- Cover at the back of a camera head. It hides two screws and lets warm air out.
- Datum: centre of the recess floor, x across, z outward.
- Recess: 58.4 mm across the middle, 1.5 mm deep, with four bowed sides of 140 mm radius and 14 mm corners.
- Floor: 2 mm thick. Air comes through an opening 22 mm wide and 44 mm high in its middle. Screw heads lie in holes at x = ±25.2.
- For holding: windows 2.4 × 6 mm with outer edges at x = ±27.8, y = ±12. Behind each, a rib ends at z = −8.5.
- It must lie flush, come off for service, and keep fingers out.
- Indoor use; 20,000 a year.

A flush plate means 1.5 mm of thickness, in PC-ABS, with 0.1 mm of play round the edge. Blades in the mould form the slots, so a finished cap drops out with its vents.

The slots are 1.5 mm wide at 3.2 mm pitch, too narrow for a finger. They cover most of the face in columns of mixed lengths, with a plain patch in the middle. Only the seven middle columns lie over the opening, where about 270 mm² passes air; the recess floor closes the others from behind. Cooling must be tested with that area.

Four latches go through the windows and hook under the ribs. They are 8.5 mm long and about 1.1 mm thick, with 0.5 mm barbs, so snapping in strains them 1.5 × 1.1 × 0.5/8.5² = 1.1 %. The barbs have ramps 30° off square. These draw the cap tight and release it under a firm pull, at the price of a lighter hold. Two slides form the notches under the barbs.

The model, in CadQuery:

```python
"""Rear cap."""

import math
import cadquery as cq

SKIN = 1.5
DRAFT = 0.6
LATCH_W = 5
LATCH_T = 1.6
LATCH_NOSE = 1.5
BARB = 0.5
LATCH_RAMP = 30
HEAD_HALF, HEAD_SIDE_R, HEAD_CORNER_R = 39, 150, 24
CAP_HALF = 29.2
CAP_LATCH = (27.8, 12)
CAP_LATCH_L = 8.5
VENT_W, VENT_PITCH = 1.5, 3.2
CAP_VENTS = [  # from, to above the middle, column by column from the centre outward
    [(8.8, 17.8), (19.5, 27.5)], [(9.8, 21), (22.2, 27.5)], [(8.3, 17.8), (19.5, 27.3)],
    [(0.8, 11), (12.6, 21), (22.2, 27)], [(-6.7, 6.7), (8.3, 17.8), (19.5, 26.8)], [(0.8, 9.4), (11, 17.2), (18.6, 26)],
    [(-6.1, 6.1), (7.7, 16.3), (17.8, 23.6)], [(0.8, 9.4), (11, 17.2), (18.6, 22.6)], [(-4.3, 4.3), (5.9, 12.1), (13.6, 17.5)]]


def tan(degrees):
    return math.tan(math.radians(degrees))


def four(x, y):
    return [(x, y), (-x, y), (-x, -y), (x, -y)]


def latch(length, neck, ramp=LATCH_RAMP):
    """A tab that hangs from z = length. Its barb faces +x and catches under an edge at the origin; a ramp, in degrees off square, draws it tight and lets go under a firm pull."""
    grow = length * tan(DRAFT)
    shrink = LATCH_NOSE * tan(DRAFT)
    tab = (
        cq.Workplane("XY", origin=(BARB - LATCH_T / 2, 0, -LATCH_NOSE))
        .rect(LATCH_T - 2 * shrink, LATCH_W - 2 * shrink)
        .workplane(offset=length + LATCH_NOSE)
        .rect(LATCH_T + 2 * grow, LATCH_W + 2 * grow)
        .loft()
    )
    root, tip = (-x * tan(ramp) for x in (-0.05, BARB + 0.05))
    relief = (
        cq.Workplane("XZ")
        .polyline([(-0.05, neck), (-0.05, root), (BARB + 0.05, tip), (2, tip), (2, neck)])
        .close()
        .extrude(LATCH_W, both=True)
    )
    lead_in = (
        cq.Workplane("XZ")
        .polyline([(-0.1, -LATCH_NOSE), (2, -LATCH_NOSE), (2, -BARB - 0.1), (BARB, -BARB - 0.1)])
        .close()
        .extrude(LATCH_W, both=True)
    )
    return tab.cut(relief).cut(lead_in)


def squircle(half, height):
    """A plate with the head's section: four shallow arcs with round corners, all concentric with those of the widest one."""
    less, centre = HEAD_HALF - half, HEAD_SIDE_R - HEAD_HALF
    corner = (math.sqrt(2 * (HEAD_SIDE_R - less) ** 2 - centre**2) - centre) / 2
    a, b, c, d = four(corner, corner)
    return (
        cq.Workplane("XY")
        .moveTo(*a)
        .threePointArc((0, half), b)
        .threePointArc((-half, 0), c)
        .threePointArc((0, -half), d)
        .threePointArc((half, 0), a)
        .close()
        .extrude(height)
        .edges("|Z")
        .fillet(HEAD_CORNER_R - less)
    )


def cap(half):
    part = squircle(half - 0.1, SKIN)
    tab = latch(CAP_LATCH_L, CAP_LATCH_L)
    x, y = CAP_LATCH
    for turn in (0, 180):
        for s in (1, -1):
            part = part.union(tab.translate((x, s * y, -CAP_LATCH_L)).rotate((0, 0, 0), (0, 0, 1), turn))
    return part


slots = {(x, y, end - start) for k, column in enumerate(CAP_VENTS) for start, end in column for x, y in four(k * VENT_PITCH, (start + end) / 2)}
vents = cq.Workplane("XY")
for x, y, length in sorted(slots):
    vents = vents.pushPoints([(x, y)]).slot2D(length, VENT_W, 90)

result = cap(CAP_HALF).cut(vents.extrude(SKIN))
```
